Pumps on a hydraulic mower draw their oil from a welded steel tank through three 3/4 inch suction hoses, and each hose needs a connection on the tank's wall, 360 a year in all. The wall is 3 mm thick with 22.3 mm holes 50 mm apart, the hose is 19 mm inside and held by a 9 mm wide worm-drive clamp, and up to about 20 L/min passes each one. The joint must neither leak oil nor draw air while the machine shakes, and the hose is changed in the owner's workshop.

Every feature is round, so the spigot is turned and drilled from S235 bar, which welds to the tank without trouble.

A 22 mm plug, 6 mm long, centres it in the wall. Behind it a 30 mm collar, 8 mm thick, covers the hole's edge and gives the weld a thick root that won't burn through.

The hose's seat is 19 mm in diameter and 23 mm long. It ends in a bead 21 mm across with a square back, so the clamp sits behind a step that the hose can't slip over. In front of the bead a taper down to 18 mm lets the hose start by hand.

The bore is 14 mm, which leaves 2.5 mm of wall under the clamp. At 20 L/min the oil moves at 2.2 m/s, fast for a suction line. I accept it over a length of 44 mm, but the pressure at the pump must be checked.

The part in build123d (millimetres):

```python
"""Oil spigot. For a 3/4 inch suction hose."""

from math import radians, tan
from build123d import *

BEAD = 1
OIL_SPIGOT_L = 38


class Outline(BaseSketchObject):
    """A polygon. A third number rounds that corner, or chamfers it if it is negative."""

    def __init__(self, points, mode=Mode.ADD):
        spots, edges, ends = [Vector(*p[:2]) for p in points], [], []
        for k, point in enumerate(points):
            here, size = spots[k], point[2] if len(point) > 2 else 0
            back, on = (spots[k - 1] - here).normalized(), (spots[(k + 1) % len(spots)] - here).normalized()
            reach = size / tan(radians(back.get_angle(on)) / 2) if size > 0 else -size
            ends.append((here + back * reach, here + on * reach))
            edges.append(Edge.make_tangent_arc(ends[k][0], -back, ends[k][1]) if size > 0 else Edge.make_line(*ends[k]) if size else None)
        runs = [Edge.make_line(a[1], b[0]) if (b[0] - a[1]).length > 1e-6 else None for a, b in zip(ends, ends[1:] + ends[:1])]
        super().__init__(Face(Wire([e for pair in zip(edges, runs) for e in pair if e is not None])), mode=mode)


PORT_D = 22


def hose_tail(d, start, end, bead):
    """The corners of a spigot's outside: a seat for the clamp, then a bead with a square back and a lead-in."""
    r, crest = d / 2, end - 7 * bead
    return [(r, start), (r, crest), (r + bead, crest), (r + bead, crest + 2 * bead), (r - bead / 2, end)]


profile = [(7, -6, -0.5), (PORT_D / 2, -6, -0.5), (PORT_D / 2, 0), (15, 0), (15, 8, -1), *hose_tail(19, 8, OIL_SPIGOT_L, BEAD), (7, OIL_SPIGOT_L)]

with BuildPart() as piece:
    with BuildSketch(Plane.XZ):
        Outline(profile)
    revolve(axis=Axis.Z)

result = piece.part
```
